Six of these in each prosthetic hand, 1,800 a year, anchor a 2.5 mm stainless finger plate in a nylon shell. The plate's flat underside meets the shell's inner wall at a right angle, and that corner is the datum: the piece has to join the plate along one face and hold to the wall along the other. Under the little finger, on the side that the bag loads, the wall reaches only about 6 mm below the plate. A swinging bag pulls one of them away from the shell with up to 180 N, parallel to the wall, and sweat can reach it.

A right-angled corner and a pull along one face suggest a small bent bracket. I cut it from 1 mm stainless 304 by laser and bend it once; the same steel as the plate welds to it without trouble.

The foot is 5 mm long for the weld and the leg 11 mm. Foot and bend are 6 mm wide, and below the bend the leg widens to 12 mm. Under the little finger it bears only from the end of the bend, 2 mm below the plate, to the end of the wall at 6 mm: 4 × 12 mm less the upper hole is about 45 mm², so 180 N makes 4 MPa of shear when that whole face is wetted. A leg as narrow as the foot would hold there by only about 20 mm², at 9 MPa. Where the wall reaches the leg's full depth, about 99 mm² holds. The foot stays narrow because the plate's steps and screws leave no room for 12 mm under every finger. Beside the index finger the wall's flat ends in a round corner, so I ask the plate's designer to weld that finger's palm-side tab 2 mm nearer the middle finger. Two 2 mm holes let the adhesive key through, and the steel left beside a hole, 10 mm², sees 18 MPa.

The bend is the weak place. Its inside radius is 1 mm, which keeps the weld within 1.5 mm of the leg's middle. With both ends held, 180 × 1.5/2 = 135 N·mm on a section modulus of 1 mm³ is 135 MPa, below the steel's yield. The weld must therefore run right up to the bend. The leg's lower corners are rounded to 2.5 mm; the upper two, just below the bend, stay square.

The model, in build123d:

```python
"""Plate tab. Welded under the plate and bonded into the shell. Its outer corner is the origin."""

from build123d import *

TAB_W, TAB_T, TAB_FOOT, TAB_LEG, TAB_CORNER, TAB_HOLES, TAB_HOLE_D = 6, 1, 5, 11, 2.5, (4.7, 8.2), 2
TAB_LEG_W = 12  # below the bend, for under the little finger only 4 of the leg's height bears on the wall
CUT, KEEP = Mode.SUBTRACT, Mode.INTERSECT
ACROSS = Plane.XZ  # x and z as drawn; its normal points to -Y, toward the shell's wall


def both(width, middle=0):
    return middle - width / 2, middle + width / 2


def outline(corners):
    """A flat face through corners (u, v), or (u, v, radius) where one is rounded."""
    face = Face(Wire.make_polygon([c[:2] for c in corners]))
    for u, v, radius in (c for c in corners if len(c) == 3):
        face = face.fillet_2d(radius, [face.vertices().sort_by_distance((u, v, 0))[0]])
    return face if face.normal_at().Z > 0 else -face


def prism(face, plane, span, mode=Mode.ADD):
    """Extrudes a flat face on a plane, between two distances along the plane's normal."""
    return extrude(plane.offset(span[0]) * face, span[1] - span[0], dir=plane.z_dir, mode=mode)


def rod(d, plane, at, span, mode=Mode.ADD):
    """A round boss or hole, square to a plane."""
    return prism(Pos(at) * Face(Wire.make_circle(d / 2)), plane, span, mode)


with BuildPart() as tab:
    prism(outline([(0, 0, 2 * TAB_T), (TAB_FOOT, 0), (TAB_FOOT, -TAB_T), (TAB_T, -TAB_T, TAB_T), (TAB_T, -TAB_LEG), (0, -TAB_LEG)]), Plane.YZ, both(TAB_LEG_W))
    prism(outline([(-TAB_W / 2, 1), (-TAB_W / 2, -2 * TAB_T), (-TAB_LEG_W / 2, -2 * TAB_T), (-TAB_LEG_W / 2, -TAB_LEG, TAB_CORNER),
                   (TAB_LEG_W / 2, -TAB_LEG, TAB_CORNER), (TAB_LEG_W / 2, -2 * TAB_T), (TAB_W / 2, -2 * TAB_T), (TAB_W / 2, 1)]), ACROSS, both(20), KEEP)
    for z in TAB_HOLES:
        rod(TAB_HOLE_D, ACROSS, (0, -z), both(2 * TAB_T), CUT)

result = tab.part
```
